The torch of a pipe cutting carriage hangs on the end of a sliding bar that a finger knob moves 120 mm. All positions count from the outer mouth of the bar's guide, a 16 mm bore reaching 72 mm inward. A pinion of module 1, 12 teeth and 0.3 profile shift meshes 29 mm inward, its axis 13.3 mm from the bar's. A pin with a 60° cone points at the bar 58 mm inward, a quarter turn from the pinion; it is screwed in until the bar has no roll, then locked by a nut. The torch bracket's 16 mm socket, 40 mm deep, has its face 2 mm out at one end of travel and 122 mm at the other. The bar must not roll, and carries 15 N up to 180 mm out. Grit and rain reach it; 1,000 a year.

I use a round bar of 15.95 mm, because a bored guide is cheaper and closer than a square one. It is 236 mm long, which fills the socket and still spans the whole guide at full reach.

A round bar needs something against roll. A 60° vee keyway, about 5 mm deep, takes the cone without side play. Its run is 120 mm between end centres, so its ends are also the stops. The rack has 44 gaps and runs 7 to 8 mm past the pinion's last place at each end.

Teeth and keyway both weaken the bar at the guide's mouth. Even a 10.8 mm round, which fits between the two cuts, would see 15 N x 180 mm / 124 mm³ = 22 MPa and sag about 0.2 mm. C45 bar is turned to size, then the teeth and vee are cut, and chrome keeps the slide smooth in the rain.

The part in CadQuery (millimetres):

```python
"""Rack bar. Along X, which points out of the guide, with its teeth toward +Y and its vee toward -Z.

The origin is on the bar's axis. The guide's outer mouth is at x = 92, with the bar drawn 30 mm out from its inner stop.
"""

import math
import cadquery as cq

RUN = 0.05  # a running or sliding fit, taken off the shaft
BAR_D = 16
BAR_FROM = -72
BAR_TO = 164
FEED_IN, FEED_OUT = 30, 90
KEY_X, KEY_VEE, KEY_DEPTH = 34, 60, 5  # the locking pin's cone runs in the bar's vee keyway
PINION_X = 63
RACK_MODULE = 1
RACK_BACKLASH = 0.12


def rack_gaps(plane, places):
    """Tooth gaps on a plane whose X is the pitch line and whose Y points out of the teeth."""
    width = lambda height: (math.pi * RACK_MODULE / 2 + RACK_BACKLASH) / 2 + height * math.tan(math.radians(20))
    low, high = -1.25 * RACK_MODULE, 1.2 * RACK_MODULE
    gaps = cq.Workplane(plane)
    for x in places:
        gaps = gaps.polyline(
            [(x - width(low), low), (x + width(low), low), (x + width(high), high), (x - width(high), high)]
        ).close()
    return gaps


def gap_places(pinion_at, back, ahead):
    """One gap faces the pinion; the others run back and ahead from it."""
    step = math.pi * RACK_MODULE
    return [pinion_at + k * step for k in range(-math.floor(back / step), math.floor(ahead / step) + 1)]


BAR_GAPS = gap_places(PINION_X, FEED_OUT + 8, FEED_IN + 8)
BAR_KEYWAY = (KEY_X - FEED_OUT, KEY_X + FEED_IN)  # its ends stop the feed
KEY_FLARE = math.tan(math.radians(KEY_VEE / 2))

bar = (
    cq.Workplane("YZ", origin=(BAR_FROM, 0, 0))
    .circle((BAR_D - RUN) / 2)
    .extrude(BAR_TO - BAR_FROM)
    .edges("%CIRCLE")
    .chamfer(1)
)
teeth = rack_gaps(cq.Plane.named("XY", origin=(0, BAR_D / 2 - RACK_MODULE, 0)), BAR_GAPS).extrude(BAR_D, both=True)
keyway = (
    cq.Workplane("XY", origin=(sum(BAR_KEYWAY) / 2, 0, -BAR_D / 2))
    .slot2D(BAR_KEYWAY[1] - BAR_KEYWAY[0] + 2 * KEY_DEPTH * KEY_FLARE, 2 * KEY_DEPTH * KEY_FLARE)
    .extrude(KEY_DEPTH - 0.05, taper=KEY_VEE / 2)
)

result = bar.cut(teeth).cut(keyway)
```
